This is the front half of a camera pod beside a robot's tool flange; we need 1,000 a year. Datum: the seam to the rear half, on the pod's axis, z toward the rear. The tool's axis lies at x 76, and its flange is Ø87.

At the seam the outline is a rounded square, 59 in x and 66 in y. The rear half has M3 threads at (20.5, ±20), reached only from the front, and Ø2 dowels at (−21, ±23), standing 3 out.

Inside goes a camera, 25 × 30 × 32, with its lens barrel of Ø16 on (−3, 0), pointing forward. Its M2 threads are at y ±12.5. Its lead needs 20 mm behind it. Round the lens comes a Ø39 lamp board, with a lead to the inside, and in front of that a 2.5 mm diffuser with one M2 screw.

Camera and lamp give off heat. The pod gets knocked. IP54.

Heat and knocks both speak for metal. At this volume I choose a gravity die casting in A356, machined at its seats and painted. The shell narrows from 59 × 66 mm at the seam to 52 × 59 mm at the front over 64.5 mm, which gives about 3° of draft. The wall is 2.5 mm.

The front has a recess of Ø41, 6 mm deep, for the lamp board. Its 3 mm floor carries the camera. A bored Ø16 hole centres the lens barrel, two holes take the M2 screws, and a Ø8 hole passes the lamp's lead. Behind the camera 23 mm stay free.

The seam screws would need to be as long as the shell. Instead, two open flutes with 1.2° draft run back from the front and end 5 mm before the seam, so M3×10 screws do. Inside, two ribs carry the holes for the dowels. The diffuser's screw gets an M2 thread in the front face. Seam and front face are plain, so for IP54 the rear half and the diffuser are laid on them in liquid gasket.

The part in CadQuery (millimetres):

```python
"""Camera shell."""

import math
import cadquery as cq

pin_d, pin_length, pin_seat, pin_play = 2, 6, 3, 0.05  # the dowels across the seam: diameter, length, depth in the rear half, and play in this half
PITCH = {2: 0.4, 3: 0.5, 4: 0.7, 5: 0.8, 6: 1}
CLEARANCE = {2: 2.4, 3: 3.4, 4: 4.5, 5: 5.5, 10: 11}
cast_draft = 2
pod_wall = 2.5
pod_fullness = 2.8
pod_dome = [(0, 29.5, 33), (11, 29, 32.4), (22, 27.8, 31), (31, 25.2, 28), (39, 20.6, 22.8), (44.5, 14.6, 16), (47.5, 8, 8.8), (48.6, 2.5, 2.7)]
pod_length, pod_front = 64.5, (26, 29.5)
pod_screw, flute_r, flute_end, flute_draft = (20.5, 20), 5.3, 5, 1.2
pod_pin, pod_rib = (-21, 23), 2.5  # two dowels across the seam, each in a rib
lamp_hole = 8
lens_x = -3
lens_r = 8
lamp_r, lamp_depth, lamp_draft, front_wall, diffuser = 20.5, 6, 3, 3, 2.5
camera_screw_y, diffuser_screw, lamp_lead = 12.5, (-10.5, 23.5), (13, 0)


def sin(degrees):
    return math.sin(math.radians(degrees))


def cos(degrees):
    return math.cos(math.radians(degrees))


def tan(degrees):
    return math.tan(math.radians(degrees))


def both_sides(at):
    """A point, and its mirror image across the x axis."""
    return [(at[0], side * at[1]) for side in (1, -1)]


def drill(points, z, d, depth):
    """Holes from height z at the points; a negative depth goes down."""
    return cq.Workplane("XY", origin=(0, 0, z)).pushPoints(points).circle(d / 2).extrude(depth)


def drafted_slot(at, angle, r, length, low, high, draft):
    """A prism with a round end at "at" that runs outward at angle; it widens from low to high by draft."""
    x, y = at[0] + length / 2 * cos(angle), at[1] + length / 2 * sin(angle)
    wide = 2 * (r + abs(high - low) * tan(draft))
    return (
        cq.Workplane("XY", origin=(x, y, low))
        .slot2D(length + 2 * r, 2 * r, angle)
        .workplane(offset=high - low)
        .slot2D(length + wide, wide, angle)
        .loft(ruled=True)
    )


def pod_section(z, a, b):
    """A rounded square, 2a thick and 2b wide."""
    points = []
    for angle in range(5, 365, 10):
        r = (abs(cos(angle)) ** pod_fullness + abs(sin(angle)) ** pod_fullness) ** (-1 / pod_fullness)
        points.append(cq.Vector(a * r * cos(angle), b * r * sin(angle), z))
    return cq.Wire.assembleEdges([cq.Edge.makeSpline(points, periodic=True, parameters=list(range(37)))])


def pod_loft(rows):
    return cq.Workplane(obj=cq.Solid.makeLoft([pod_section(*row) for row in rows], True))


def flute(at, more=0):
    """The groove that leads the driver to a screw of the pod; it widens toward the front, and its end is rounded."""
    groove = drafted_slot(at, math.copysign(45, at[1]), flute_r + more, 20, 2 if more else -flute_end, -pod_length - diffuser - 1, flute_draft)
    return groove if more else groove.faces(">Z").edges().fillet(2)


def camera_shell_outside():
    body = pod_loft([(-pod_length, *pod_front), pod_dome[0]])
    for at in both_sides(pod_screw):
        body = body.cut(flute(at))
    lamp = cq.Workplane("XY", origin=(lens_x, 0, -pod_length)).circle(lamp_r).extrude(lamp_depth, taper=lamp_draft)
    return body.cut(lamp)


def camera_shell_room():
    floor = lamp_depth + front_wall - pod_length
    a, b = [front + (rear - front) * (floor + pod_length) / pod_length - pod_wall for front, rear in zip(pod_front, pod_dome[0][1:])]
    room = pod_loft([(floor, a, b), (1, pod_dome[0][1] - pod_wall, pod_dome[0][2] - pod_wall)])
    for at in both_sides(pod_screw):
        room = room.cut(flute(at, pod_wall))
    for at in both_sides(pod_pin):
        room = room.cut(drafted_slot(at, math.copysign(135, at[1]), pod_rib, 12, 2, -pod_length, cast_draft))
    return room


wall = lamp_depth + front_wall - pod_length
result = (
    camera_shell_outside()
    .cut(camera_shell_room())
    .cut(drill(both_sides(pod_screw), 0, CLEARANCE[3], -flute_end))
    # for the free ends of the dowels
    .cut(drill(both_sides(pod_pin), 0, pin_d + pin_play, -(pin_length - pin_seat + 0.5)))
    # H7, the pilot of the lens barrel
    .cut(drill([(lens_x, 0)], wall, 2 * lens_r, -front_wall))
    .cut(drill([lamp_lead], wall, lamp_hole, -front_wall))
    .cut(drill(both_sides((lens_x, camera_screw_y)), wall, CLEARANCE[2], -front_wall))
    # a blind thread, with its core hole two pitches deeper
    .cut(drill([diffuser_screw], -pod_length, 2, 5.5))
    .cut(drill([diffuser_screw], -pod_length, 2 - PITCH[2], 5.5 + 2 * PITCH[2]))
)
```
